Each end of our alternator's four-pole rotor gets a plate that joins the damper bars electrically, within each pole and from pole to pole. The currents in that cage calm the rotor when the load jumps.

From the shaft's axis, the laminated core looks like this. It is 277 mm across. The poles are 80 mm wide; at 108 mm out they widen to shoes of 162 mm. Each pole has three round copper bars, 7.94 mm, on a 256 mm circle, one in the middle and one 18 degrees to each side. Two steel bars of 15.88 mm also pass through each shoe, 118.9 mm out and 19 mm to each side of the middle.

The field coils are wound round pole and plate together. At the front end the shaft has a 90 mm collar right against the core; the rear end has none. It turns at 1,500 rpm, with class H insulation around it. That makes 600 plates a year.

Copper is the obvious metal: the plate is there to conduct, and it has to be brazed to copper bars. I cut it by laser from 3.04 mm ETP sheet. It is flat, so 600 a year need no tool. But the grade must change before any are made: ETP copper holds oxygen, and hydrogen from the brazing torch can turn that to steam inside the metal and crack it. Oxygen-free copper, Cu-OF, conducts as well and doesn't do this. The damper bars need the same grade.

The outline repeats the core's, poles and shoes included. Anything wider would stand in the way of the coils, and a separate strip on each pole would leave the poles unconnected.

Twelve holes of 8.04 mm take the damper bars with 0.1 mm of play, a gap that brazing metal fills well. Outside them 138.5 - 128 - 4 = 6.5 mm of copper is left to the rim. Eight holes of 15.98 mm let the steel bars through.

The bore is 92 mm, 1 mm clear of the collar all round, and I use it at both ends so that there is one part. It shouldn't be larger: in the corner between two poles only 56.6 - 46 = 10.6 mm of copper carries the current across.

The model, in OpenSCAD:

```openscad
// Damper plate.

$fn = 96;

SIDES = [-1, 1];  // to each side of a pole's middle
STATOR_BORE = 280;
AIR_GAP = 1.5;
LINER_T = 0.25;
POLE_W = 80;
SHOE_W = 162;
SHOE_R = 108;
SUPPORT_D = 15.875;
SUPPORT_Y = 19;
COIL_CAP_T = 3.175;
DAMPER_D = 7.938;
DAMPER_CIRCLE = 256;
DAMPER_T = 3.04;
DAMPER_STEP = 18;
COLLAR_D = 90;

length = DAMPER_T;
bore = COLLAR_D + 2;
radius = STATOR_BORE / 2 - AIR_GAP;
support_r = SHOE_R - LINER_T + COIL_CAP_T + SUPPORT_D / 2;
eps = 0.01;

module pole() {
    translate([0, -POLE_W / 2])
        square([SHOE_R + eps, POLE_W]);
    translate([SHOE_R, -SHOE_W / 2])
        square([radius + 5 - SHOE_R, SHOE_W]);
}

module pole_holes() {
    for (k = [-1, 0, 1])
        rotate(DAMPER_STEP * k)
            translate([DAMPER_CIRCLE / 2, 0])
                circle(d = DAMPER_D + 0.1);
    for (s = SIDES)
        translate([support_r, s * SUPPORT_Y])
            circle(d = SUPPORT_D + 0.1);
}

module stack() {
    difference() {
        intersection() {
            union() {
                for (angle = [0, 90, 180, 270])
                    rotate(angle) pole();
            }
            circle(r = radius, $fn = 360);
        }
        circle(d = bore, $fn = 180);
        for (angle = [0, 90, 180, 270])
            rotate(angle) pole_holes();
    }
}

rotate([90, 0, 90])
    linear_extrude(height = length)
        stack();
```
